Where a 20 mm post (19.97 mm actual) enters the flat top of a gauge's foot, a slot for its locating dowel stays open beside it, and slurry and grit would collect there. We need a cover for that slot, 20 a year. From the post's axis the slot is 3 mm wide and reaches out 12.8 mm; the foot's flat top ends 16.5 mm from the axis at the nearest edge, and the post is clear for 100 mm above. The cover carries no load, but it is splashed and wiped daily.

A plain ring does this, slid down the post and bonded to it. The 20 mm bore passes the post with 0.03 mm to spare, enough for a film of adhesive. At 26 mm across, its radius of 13 mm hides the slot's 12.8 mm and stays well inside the 16.5 mm of flat top.

It is turned from aluminium bar and anodised black, which stands wiping and needs no tooling. With no load to carry, 3 mm of height is enough to hold and bond. All edges are broken by 0.3 mm, so a cloth doesn't catch.

The lower broken edge leaves the last 0.1 mm of the slot without contact. Alone, the ring would be a cover against dirt, not a seal: splashed slurry would creep in there and dry out of the cloth's reach. So the ring is set down with a thin bead of silicone sealant all round its lower edge, which fills the broken edge and is wiped off level with the ring's side. The bead can be cut if the post has to come out.

The model, in CadQuery:

```python
"""Base collar."""

import cadquery as cq

BREAK = 0.3  # edge chamfer
POST_D = 20
BASE_COLLAR_D, BASE_COLLAR_H = 26, 3

# silicone sealant fills the lower outer chamfer when the ring is fitted
result = (
    cq.Workplane("XY")
    .circle(BASE_COLLAR_D / 2)
    .circle(POST_D / 2)
    .extrude(BASE_COLLAR_H)
    .faces("<Z or >Z")
    .edges()
    .chamfer(BREAK)
)
```
